- Carries the swinging load-break blade of a 12 kV fuse switch beside the fuse tube, stops it at rest, and brings it 100 A for a fraction of a second.
- Datum: the blade's pivot axis, z = 0 on the mounting pad of the tube's ferrule. y points across the tube.
- Pad: flat, with an 8 mm stud on the axis and a 5 mm peg, 10 mm high, at (0, 28).
- Pivot: above its clamping shoulder, a 10 mm shank carries the blade.
- Blade: 2 mm thick, 17 mm wide, with a 20 mm hub. Its underside runs at z = 27, pressed down by a spring washer. At rest it leans 10° from y toward −x; its +x edge must stop at (4.8, 22). It turns up to 46° toward −x.
- Torsion spring: coil 15 mm across, z 4 to 22.7, both legs leaving toward +y. It holds the blade on its stop with 0.37 N·m; a snap brings about 0.4 J.
- Open air, rain and ice.
- Needed: 20,000 a year.

The blade runs 27 mm above the pad and its spring needs the space between, so the yoke is a U with the coil inside. The leaves are 23 mm apart, against 18.7 mm of coil. The web stands on the +x side, 3.5 mm clear of the coil, and leaves the −x side open for the leg that drives the blade.

It is stamped from 2 mm brass C260, which conducts well and takes the bends at an inside radius of 2 mm. Bent brass with 30% zinc can crack in damp air with a trace of ammonia, as near farms, so the yoke must be stress-relieved after bending, an hour at 250 °C, before it is plated. The web has 20 × 2 = 40 mm², or 2.5 A/mm² at 100 A. Silver plating keeps the sliding face under the blade's hub conductive.

The lower leaf has an 8.4 mm hole, so the pivot's shoulder clamps it to the pad. The upper leaf has 10.2 mm and steadies the shank. A second hole, 5.2 mm, fits the peg. Without it, the snaps of the blade could turn the yoke round its stud.

A tab bent up from the upper leaf stops the blade 21 mm along from the pivot, where the resting force is 0.37/0.021 = 18 N. A snap hits far harder: if blade and yoke together give 1 mm there, its 0.4 J peaks at 2 × 0.4/0.001 = 800 N. The leaf's neck behind the tab is 7 × 2 mm, and the force passes 6.9 mm from its middle, so it bends at 800 × 6.9/16.3 = 340 MPa in the leaf's plane. The blade also strikes 2 mm above the leaf's middle: the 720 N that pull along the neck bend it across its thickness at 720 × 2/4.7 = 306 MPa, and stretch it at 720/14 = 51 MPa. At one corner these add up to about 700 MPa. Half-hard C260 yields at about 360 MPa, and softer sheet much sooner, so the stop fails as drawn: snaps will bend the tab away.

A 6 mm steel pin, riveted through both leaves and flush under the lower one, must take the tab's place, with its side at (4.8, 22). The lower leaf must widen to x = 14 there. The upper leaf must reach round the pin to y = 28, with its −x edge straight at x = −10 up to y = 19. The lower leaf then keeps the pin from tilting, and the upper one takes 800 × 27/25 = 860 N in its own plane. Beside the web's notch it is 17 mm wide and bends at about 860 × 10/96 = 90 MPa. The 1 mm of give is still a guess, so before the press tool is made, a half-hard sample must take repeated snaps without the stop shifting.

CAD program (build123d, mm):

```python
"""Blade yoke. The ferrule's pad is at z = 17 here, so the brief's heights are 17 less."""

from math import cos, radians, sin
from build123d import *

CHUTE_Z = 45
BLADE_T = 2
BLADE_W = 17
BLADE_LEAN = 100
PAD_Z = 17
PEG_D = 5
PEG_Y = 28
YOKE_T = 2
YOKE_X = 13
YOKE_FROM = -10
YOKE_TO = 10
STOP_Y = 22
PIVOT_D = 10
PLAY = 0.2
PIVOT_HOLE = 8.4
YOKE_Z = CHUTE_Z - BLADE_T / 2 - YOKE_T  # the back of the leg under the blade
UP = (Align.CENTER, Align.CENTER, Align.MIN)


def outline(corners):
    """A face from its corners, (x, y) or (x, y, radius)."""
    with BuildSketch() as sketch:
        with BuildLine():
            FilletPolyline(*[c[:2] for c in corners], radius=[c[2] if len(c) > 2 else 0 for c in corners], close=True)
        make_face()
    return sketch.sketch


def strip(middle, thick, radius):
    """The section of a bent strip from its middle line and inside radius."""
    with BuildSketch() as sketch:
        with BuildLine():
            FilletPolyline(*middle, radius=radius + thick / 2)
        trace(line_width=thick)
    return sketch.sketch


def prism(face, start, end, plane=Plane.XY, taper=0):
    with BuildPart() as part:
        with BuildSketch(plane.offset(start)):
            add(face)
        extrude(amount=end - start, taper=taper)
    return part.part


def pierce(places, d, plane=Plane.XY):
    """Holes right through the piece in hand."""
    with BuildSketch(plane) as holes:
        with Locations(*places):
            Circle(d / 2)
    extrude(holes.sketch, amount=100, both=True, mode=Mode.SUBTRACT)


STOP_X = (BLADE_W / 2 + STOP_Y * cos(radians(BLADE_LEAN))) / sin(radians(BLADE_LEAN))

t = YOKE_T
web, fold, back, front, top = YOKE_X - t / 2, YOKE_X - 2 * t, PAD_Z + t / 2, YOKE_Z + t / 2, STOP_Y - t
root = [(-10, -11, 9.5), (5, -11, 4), (fold - 0.5, YOKE_FROM), (fold, YOKE_FROM), (fold, YOKE_TO), (fold - 2, YOKE_TO, 1), (fold - 2, YOKE_TO + 2.5, 1)]
with BuildPart() as yoke:
    add(prism(strip([(back, fold - 1), (back, web), (front, web), (front, fold - 1)], t, t), YOKE_FROM, YOKE_TO, Plane.ZX))
    add(prism(outline([*root, (11, YOKE_TO + 2.5, 1), (11, 38, 3), (1, 47, 3), (-10, 41, 5)]), PAD_Z, PAD_Z + t))
    add(prism(outline([*root, (17, YOKE_TO + 2.5, 3), (17, top - 1, 3), (YOKE_X, top - 1), (YOKE_X, top), (STOP_X, top), (STOP_X, top - 1), (-10, 8, 8)]), YOKE_Z, YOKE_Z + t))
    add(prism(strip([(top - 1, front), (STOP_Y + t / 2, front), (STOP_Y + t / 2, front + 8)], t, t), STOP_X, YOKE_X, Plane.YZ))  # the blade's stop
    pierce([(0, PEG_Y)], PEG_D + PLAY)
    pierce([(0, 0)], PIVOT_HOLE)
    with Locations((0, 0, YOKE_Z)):
        Cylinder((PIVOT_D + PLAY) / 2, t, align=UP, mode=Mode.SUBTRACT)

result = yoke.part
```
